The top plate closes a quadcopter's body and carries the strapped-on pack and load, 2.85 kg, which press down with up to 75 N in a full-throttle climb. They need a flat bed.

From the craft's centre, nose towards −y, in mm:
- M3 standoffs below at (±15.5, −59.5), (±11, ±26), (±9, 84).
- Camera plates, 2.5 thick, at x ±10.75, with tabs 5 long at y −45.5 and 6 long at y −61.5. Just ahead of y −70.5 they rise in front of your plate.
- A receiver, 11 × 3, stands upright through the plate's plane at (0, 88.4). Two 3.9 mm battery leads and two thin bundles rise ahead of it, from y 75.
- Rotor axes at (±102.5, ±102.5), blade radius 88.9. The tips pass about 1 mm below the plate and lean in by up to 2.8 at full throttle.

Annual need is 3,000. Carbon sheet is not available.

I use 2.5 mm phenolic laminate, routed, with the eight standoff holes countersunk to 6.1 mm so that no screw head lifts the pack. At x ±15.5 the front pair come within 0.05 mm of the camera slots' reliefs at the top face, and that edge breaks out. So I put these two holes at x ±16, which leaves 0.5 mm, and ask the bottom plate's designer to move its two front holes out to match, as they place the standoffs.

The blades shape the tail. It narrows to 24 mm across just before its end at y 89.5, where the rear corners stay 2.8 mm outside the tips' circle. A lean of 2.8 mm uses all of that, so this corner is the plate's weak spot: at full throttle the blades also bend up, and their tips can strike it. I therefore ask the arms' designer for 8 mm of thickness instead of 6, in the arms and in the key between their roots. That cuts the lean to 2.8 × (6/8)³ = 1.2 mm and leaves 1.6 mm, for about 22 g more. The plate must not fly on 6 mm arms. The screws through the arms must grow by the same 2 mm, or the motors hang on 2 mm of thread instead of 4: M3 × 12 for the motors, M3 × 16 for the arms, and M3 × 40 cut to 37 for the flight stack, as a full 40 would strike this plate's edge. The tail cannot be narrowed instead, as its countersinks already end 0.4 mm from the outer edges. The nose stays 3.4 mm outside the front tips' circles.

A notch open to the rear, widening from about 4 to 14 mm, lets the battery leads, the thin bundles and the receiver through. Because it is open, the plate can go on after the wiring is finished.

The camera tabs get slots with 0.2 mm of play and round corner reliefs for the router bit. The nose is forked over the camera. Straight-sided windows take out mass, with 0.8 mm corner radii that a 1.5 mm bit can cut.

CAD program (CadQuery, mm):

```python
"""Top plate."""

from math import sin, tan
import cadquery as cq

PLATE_T = 2.5
M3_CLEAR = 3.2
SINK_D = 6.1  # for DIN 7991 M3 heads
WINDOW_R, RELIEF_R = 0.8, 0.8  # inside corners that a 1.5 mm router bit leaves
TAIL_POST = (9, 84)
POSTS = [(side * x, y) for x, y in [(16, -59.5), (11, -26), (11, 26), TAIL_POST] for side in (-1, 1)]  # the front pair's countersinks stay 0.5 off the camera slots' reliefs
TOP_EDGE = [(0, -57, 0), (5, -57.3, 6), (8.2, -62.5, 8), (9.1, -70.5, 0.4), (13, -70.5, 2), (20.8, -60, 3), (15.3, -43, 15), (14.5, -32.5, 3), (17.2, -28.5, 3), (17.2, -23, 3),
            (14.5, -19, 3), (14.5, 16, 3), (17.3, 21, 3), (17.3, 27.5, 3), (14.2, 32, 3), (13.2, 56, 20), (13.2, 78, 20), (11.8, 89.5, 2), (7, 89.5, 1.5), (2.2, 74, 2), (0, 73.5, 0)]
TOP_CENTRE_WINDOWS = [[(3.2, -41.5), (5.5, -36), (0, -32)], [(0, -28), (4.8, -23.5), (0, -18)], [(0, -10), (6, -3), (0, 3)], [(0, 12), (4.5, 17), (0, 22)], [(0, 43.5), (8.6, 49.5), (4, 64.5)]]
TOP_SIDE_WINDOWS = [[(3, -45.5), (8.3, -50), (8.8, -55.5), (3, -51)], [(3, -18.5), (9.3, -12), (9.3, -21.5)], [(3, 7.5), (10.7, 0.5), (10.7, 14.5)],
                    [(2.5, 28), (7, 22), (7, 28.5)], [(2, 31), (7.3, 35), (7.3, 44), (2, 39)], [(8.7, 66.8), (10.5, 69), (9, 75.5), (6.8, 70)]]
CAMERA_W = 19  # standard micro camera, with M2 threads in both sides
TABS, TAB_PLAY = [(-45.5, 5), (-61.5, 6)], 0.2
CHEEK_X = (CAMERA_W + PLATE_T) / 2


def outline(corners, radius=0):
    """A closed wire through corners (x, y) or (x, y, radius)."""
    points, bends = [cq.Vector(*corner[:2]) for corner in corners], []
    for k, (corner, at) in enumerate(zip(corners, points)):
        r = corner[2] if len(corner) > 2 else radius
        back, on = (points[k - 1] - at).normalized(), (points[(k + 1) % len(points)] - at).normalized()
        half = back.getAngle(on) / 2
        bends.append((at + back * (r / tan(half)), at + (back + on).normalized() * (r / sin(half) - r), at + on * (r / tan(half))) if r else (at,))
    path = cq.Workplane("XY").moveTo(bends[-1][-1].x, bends[-1][-1].y)
    for start, *arc in bends:
        path = path.lineTo(start.x, start.y)
        if arc:
            path = path.threePointArc(*arc)
    return path.close()


def left_and_right(half):
    """Corners on the +x side, completed by their mirror images."""
    return half + [(-x, *rest) for x, *rest in reversed(half) if x]


def tab_slots(y, length):
    """Slots for a pair of the camera plates' tabs, with a relief in each corner."""
    width, length = PLATE_T + TAB_PLAY, length + TAB_PLAY
    centres = [(-CHEEK_X, y), (CHEEK_X, y)]
    slots = cq.Workplane("XY").pushPoints(centres).rect(width, length).extrude(PLATE_T)
    reliefs = (
        cq.Workplane("XY")
        .pushPoints(centres)
        .rect(width - RELIEF_R * 1.1, length - RELIEF_R * 1.1, forConstruction=True)
        .vertices()
        .circle(RELIEF_R)
        .extrude(PLATE_T)
    )
    return slots.union(reliefs)


plate = outline(left_and_right(TOP_EDGE)).extrude(PLATE_T)
for window in TOP_CENTRE_WINDOWS:
    plate = plate.cut(outline(left_and_right(window), WINDOW_R).extrude(PLATE_T))
for window in TOP_SIDE_WINDOWS:
    for side in (-1, 1):
        plate = plate.cut(outline([(side * x, y) for x, y in window], WINDOW_R).extrude(PLATE_T))
for y, length in TABS:
    plate = plate.cut(tab_slots(y, length))

result = (
    plate.faces(">Z")
    .workplane(origin=(0, 0, PLATE_T))
    .pushPoints(POSTS)
    .cskHole(M3_CLEAR, SINK_D, 90)
)
```
